The last gear of a small track drive turns the output shaft at half the speed of a nylon pinion. It runs in grease, in both directions, in a closed box.

- Pinion: 12 teeth, module 0.7, pressure angle 20°, profile shift +0.25, 8 mm wide; centre distance 12.6 mm.
- Shaft: 4.97 mm, with two flats 3.5 mm apart at its end. The gear must not rattle on it.
- Axial room: 8.3 mm, between a worm wheel's face and the boss of a bush.
- Torque: 0.21 N m steady, 0.5 N m at the motor's current limit.
- Output speed: 64 rpm.
- Quantity: 120,000 a year.

Half speed means 24 teeth. The pinion is shifted by +0.25, so this gear takes -0.25 and the centre distance stays at 12.6 mm. Acetal runs well against nylon, and moulding gives finished teeth.

The face is 7.2 mm wide, which fits the room. At 0.5 N m the tooth force is 0.5 / 0.0084 = 60 N. With sharp corners at its root a tooth would be 1.01 mm thick there, and a load at its tip would act 1.45 mm above that. The root stress would be 6 x 60 x 1.45 / (7.2 x 1.01²) = 71 MPa for short peaks, and 30 MPa in steady work.

Those peaks would be too much: acetal yields at about 65 MPa, and sharp corners add a notch. So the tooth roots have fillets of 0.4 mm, which still clear the pinion's tips. The weakest section is now 1.08 mm thick and 1.21 mm below the load, which gives 6 x 60 x 1.21 / (7.2 x 1.08²) = 52 MPa for short peaks, and 22 MPa in steady work.

A solid disc this thick would sink and distort the teeth. A ring-shaped recess leaves a 2.4 mm web, a rim and an 8 mm hub. The bore has two flats, 0.03 mm closer together than the shaft's, for a light press without play, and a small lead-in at one end. The gate sits on the flat side of the rim, clear of the bush's boss.

The part in CadQuery (millimetres):

```python
"""Output gear."""

import math
import cadquery as cq

SPUR_M = 0.7
GEAR_TEETH = 24
SHIFT = 0.25
BACKLASH = 0.07
PRESSURE = 20
ROOT_FILLET = 0.4  # with sharp roots the teeth would yield at the motor's current limit
GEAR_W = 7.2
JOURNAL_D = 4.97
GEAR_FLAT = 1.75


def polar(r, angle):
    return r * math.cos(math.radians(angle)), r * math.sin(math.radians(angle))


def flatted(plane, d, flat):
    """A round with two opposite flats at that distance from its middle."""
    r = d / 2
    x = math.sqrt(r**2 - flat**2)
    return (
        plane.moveTo(-x, -flat)
        .lineTo(x, -flat)
        .threePointArc((r, 0), (x, flat))
        .lineTo(-x, flat)
        .threePointArc((-r, 0), (-x, -flat))
        .close()
    )


def spur_gear(module, teeth, width, shift=0.0):
    """Involute teeth; the first one points along x."""
    pitch_r, alpha = module * teeth / 2, math.radians(PRESSURE)
    base_r, tip_r, root_r = pitch_r * math.cos(alpha), pitch_r + module * (1 + shift), pitch_r - module * (1.25 - shift)

    def involute(r):
        a = math.acos(min(base_r / r, 1))
        return math.tan(a) - a

    def half(r):
        thickness = module * (math.pi / 2 + 2 * shift * math.tan(alpha)) - BACKLASH
        return math.degrees(thickness / (2 * pitch_r) + involute(pitch_r) - involute(r))

    middle_r = (base_r + tip_r) / 2
    outline = cq.Workplane("XY")
    for k in range(teeth):
        middle = 360 * k / teeth
        foot = polar(root_r, middle - half(base_r))
        outline = outline.lineTo(*foot) if k else outline.moveTo(*foot)
        outline = (
            outline.lineTo(*polar(base_r, middle - half(base_r)))
            .threePointArc(polar(middle_r, middle - half(middle_r)), polar(tip_r, middle - half(tip_r)))
            .lineTo(*polar(tip_r, middle + half(tip_r)))
            .threePointArc(polar(middle_r, middle + half(middle_r)), polar(base_r, middle + half(base_r)))
            .lineTo(*polar(root_r, middle + half(base_r)))
        )
    return (
        outline.close()
        .extrude(width)
        .edges("|Z")
        .filter(lambda e: math.hypot(e.Center().x, e.Center().y) < root_r + 0.01)
        .fillet(ROOT_FILLET)
    )


gear = spur_gear(SPUR_M, GEAR_TEETH, GEAR_W, -SHIFT)

pocket = cq.Workplane("XY").circle(11.4 / 2).extrude(GEAR_W - 2.4, taper=1)
hub = cq.Workplane("XY").circle(8 / 2).extrude(GEAR_W - 2.4, taper=-1)
gear = gear.cut(pocket).union(hub)

bore_d, bore_flat = JOURNAL_D - 0.05, GEAR_FLAT - 0.015
bore = flatted(cq.Workplane("XY"), bore_d, bore_flat).extrude(GEAR_W)
lead_in = flatted(cq.Workplane("XY", origin=(0, 0, GEAR_W - 0.3)), bore_d, bore_flat)
lead_in = flatted(lead_in.workplane(offset=0.3), bore_d + 2 * 0.3, bore_flat + 0.3).loft(ruled=True)

result = gear.cut(bore).cut(lead_in)
```
